A robot that copies a walking fly needs soles that grip a smooth painted floor.
- The sole covers a nylon core 11 mm in diameter and 13 mm high, with a domed end. A groove 2 mm wide and 0.8 mm deep runs round the core, 2.5 mm above its flat end.
- The flat end of the core meets a leg 15 mm in diameter; the sole should continue that outline.
- The leg's length is counted to the sole's far end, 15 mm from the flat.
- The foot stands at changing angles and carries up to 32 N.
- Sole and core are replaced together, by hand. Twelve a year.

Grip on smooth paint calls for a soft material, and silicone can be moulded straight on to the core. A weighed charge is cast round it in a simple two-part mould, which suits a dozen a year.

The outside is a 15 mm cylinder that ends in a half sphere. As the leg leans, the floor meets the same radius, so contact and leg length change little. Outside the groove the sole is 2 mm thick all over, since its dome has the same centre as the core's.

Silicone fills the core's groove and forms a ring inside the sole, which holds it when the foot drags, without relying on a bond. The mould parts at the flat end, so any flash lies at the joint with the leg and not on the tread.

The part in build123d (millimetres):

```python
"""Tip skin. Soft silicone, cast round the core and keyed in its groove."""

from build123d import *

TIP, TIP_SKIN, TIP_GROOVE = 15, 2, (2.5, 2, 0.8)  # groove: height, width, depth


def dome(radius, groove=None):
    """Half the section of a tip or of its core, standing on z = 0."""
    with BuildSketch(Plane.XZ) as section:
        Rectangle(radius, TIP / 2, align=(Align.MIN, Align.MIN))
        with Locations((0, TIP / 2)):
            Circle(radius)
        Rectangle(radius, TIP, align=(Align.MIN, Align.MIN), mode=Mode.INTERSECT)
        if groove:
            with Locations((radius, groove[0])):
                Rectangle(groove[2], groove[1], align=(Align.MAX, Align.MIN), mode=Mode.SUBTRACT)
    return section.sketch


outside, inside = dome(TIP / 2), dome(TIP / 2 - TIP_SKIN, TIP_GROOVE)
with BuildPart() as skin:
    revolve(outside, Axis.Z)
    revolve(inside, Axis.Z, mode=Mode.SUBTRACT)

result = skin.part
```
